A compact's lid is released by one finger on this part, which slides 1.5 mm inward (+x) and may be pushed with 30 N. Taking heights from the case's foot and x from its axis, it shows through a 14.1 x 6.3 mm window centred at z 11.7, in a bowl of 15.5 mm section radius centred at radius 23.5, z 14.2. Jambs behind the window end at x -34.8; rails at y ±8.75 have their tops at z 13.1; ribs above are at z 14.85; a wall at x -30.5 ends the stroke.

The lid's hook has a bar between two cheeks 5 mm apart, its top at z 16.35 and inner edge at x -33.95, with a 60 degree slope below; the cheeks end in 55 degree slopes at z 13.8 and should be lifted once the bar is free. A spring 3 mm across and 7 long pushes outward at z 11.5 with 2.5 N. Yearly need: 300,000.

Holding, releasing and lifting the lid all happen in one ABS moulding, with only its face metallised. It is drawn along its stroke, so the catch needs no side core.

The catch is 4.2 mm wide and covers 0.8 mm of the bar. Its underside, at z 16.7, is square, so pulling the lid doesn't push it back; its top slopes at 60 degrees, so the closing bar does. Beside it, two grooves end in 55 degree ramps that meet the hook's cheeks just after the catch has cleared the bar.

The closing bar pushes high up, which would tip and jam a short slider. Wings 18.2 mm across therefore ride on the rails only 3.5 mm below the catch's holding face. Shoulders behind the jambs keep the button in.

The face follows the bowl 0.5 mm proud, enough to feel. A 3.5 mm bore takes the spring, and a hollow on each side of it keeps the moulding from being solid.

The model, in FreeCAD:

```python
"""Button."""

from math import radians, tan
import FreeCAD as App
import Part
from FreeCAD import Vector

DRAFT = 1
SLOPE = tan(radians(DRAFT))
BASE_R = 39
BOWL_R, BOWL_Z = 15.5, 14.2
SEAT_OUT_R = 30.5
CATCH_X, CATCH_Z, CATCH_L, CATCH_W, CATCH_TOP = -34.75, 16.7, 1.05, 4.2, 18.3  # it covers 0.8 of the bar
CATCH_SLOPE, RAMP_SLOPE = 60, 55
RAMP_X, RAMP_Z, RAMP_W = -35.5, 13.6, 2.1  # once the catch is clear, two ramps lift the hook by its cheeks
BUTTON_W, BUTTON_Z, BUTTON_H, BUTTON_WALL, BUTTON_PROUD = 13.8, 8.7, 6, 1.2, 0.5  # it stays inside the lid's rim
STROKE = 1.5
JAMB_X = -34.8
JAMB_T = 1.2
WING_W, WING_T, WING_Z, SHOULDER_H = 18.2, 1.2, 13.2, 4  # two wings carry the button close under its catch, so that the closing lid doesn't wedge it
BUTTON_TOP, BUTTON_BACK = BUTTON_Z + BUTTON_H, -SEAT_OUT_R - STROKE
SPRING_D = 3
SPRING_X, SPRING_Z = -37.45, 11.5


def prism(points, y, width):
    """Extrude an XZ outline along Y, centred on y."""
    corners = [Vector(px, y - width / 2, pz) for px, pz in points]
    face = Part.Face(Part.makePolygon(corners + corners[:1]))
    return face.extrude(Vector(0, width, 0))


def rounded_rect(length, width, radius, z):
    """Rounded rectangle in a plane parallel to XY, centred on the Z axis."""
    x, y = length / 2 - radius, width / 2 - radius
    centres = [(x, y), (-x, y), (-x, -y), (x, -y)]
    starts = [(radius, 0), (0, radius), (-radius, 0), (0, -radius)]
    edges = []
    for i in range(4):
        cx, cy = centres[i]
        px, py = centres[i - 1]
        dx, dy = starts[i]
        edges.append(Part.makeLine(Vector(px + dx, py + dy, z), Vector(cx + dx, cy + dy, z)))
        edges.append(Part.makeCircle(radius, Vector(cx, cy, z), Vector(0, 0, 1), 90 * i, 90 * (i + 1)))
    return Part.Wire(edges)


post_x = CATCH_X + CATCH_L

# its face follows the bowl
bowl = Part.makeTorus(
    BASE_R - BOWL_R, BOWL_R + BUTTON_PROUD, Vector(0, 0, BOWL_Z), Vector(0, 0, 1), -180, 180, 360
)
inset = 10 * tan(radians(DRAFT / 2))
button = Part.makeWedge(
    -BUTTON_W / 2, -BUTTON_BACK, BUTTON_Z,
    BUTTON_Z + inset, -BUTTON_W / 2 + inset,
    BUTTON_W / 2, -BUTTON_BACK + 10, BUTTON_TOP,
    BUTTON_TOP - inset, BUTTON_W / 2 - inset,
)
button.rotate(Vector(0, 0, 0), Vector(0, 0, 1), 90)
button = button.common(bowl)
front = min(button.Faces, key=lambda face: face.CenterOfMass.x)
button = button.makeFillet(0.5, front.Edges)

# shoulders behind the jambs, and wings on the rails
wing_top = WING_Z + WING_T
for width, height in ((BUTTON_W + 2 * JAMB_T, SHOULDER_H), (WING_W, WING_T)):
    button = button.fuse(
        Part.makeBox(BUTTON_BACK - JAMB_X, width, height, Vector(JAMB_X, -width / 2, wing_top - height))
    )

# catch: square below, with a lead-in above
nose = CATCH_Z + 0.2
catch = prism(
    [
        (BUTTON_BACK, BUTTON_TOP - 0.5),
        (BUTTON_BACK, CATCH_TOP),
        (CATCH_X + (CATCH_TOP - nose) / tan(radians(CATCH_SLOPE)), CATCH_TOP),
        (CATCH_X, nose),
        (CATCH_X, CATCH_Z),
        (post_x, CATCH_Z),
        (post_x, BUTTON_TOP + 0.5),
        (post_x - 0.7, BUTTON_TOP - 0.5),
    ],
    0,
    CATCH_W,
)
button = button.fuse(catch).removeSplitter()

# two grooves that end in the ramps
for side in (1, -1):
    button = button.cut(
        prism(
            [
                (RAMP_X, RAMP_Z),
                (RAMP_X + 4, RAMP_Z - 4 * SLOPE),
                (RAMP_X + 4, RAMP_Z + 2),
                (RAMP_X - 2 / tan(radians(RAMP_SLOPE)), RAMP_Z + 2),
            ],
            side * (CATCH_W + RAMP_W) / 2,
            RAMP_W,
        )
    )

# the spring's bore, and a hollow on each side of it
bore_depth = BUTTON_BACK - SPRING_X
bore_r = SPRING_D / 2 + 0.25
bore = Part.makeCone(
    bore_r, bore_r - bore_depth * SLOPE, bore_depth, Vector(BUTTON_BACK, 0, SPRING_Z), Vector(-1, 0, 0)
)
button = button.cut(bore)
hollow_h = RAMP_Z - BUTTON_Z - 2 * BUTTON_WALL
inset = bore_depth * SLOPE
hollow = Part.makeLoft(
    [
        rounded_rect(hollow_h, 2.8, 0.5, 0),
        rounded_rect(hollow_h - 2 * inset, 2.8 - 2 * inset, 0.5 - inset, bore_depth),
    ],
    True,
    True,
)
hollow.rotate(Vector(0, 0, 0), Vector(0, 1, 0), -90)
for side in (1, -1):
    y = side * (BUTTON_W - 2 * BUTTON_WALL - 2.8) / 2
    button = button.cut(hollow.translated(Vector(BUTTON_BACK, y, BUTTON_Z + BUTTON_WALL + hollow_h / 2)))

result = button.removeSplitter()
Part.show(result)
```
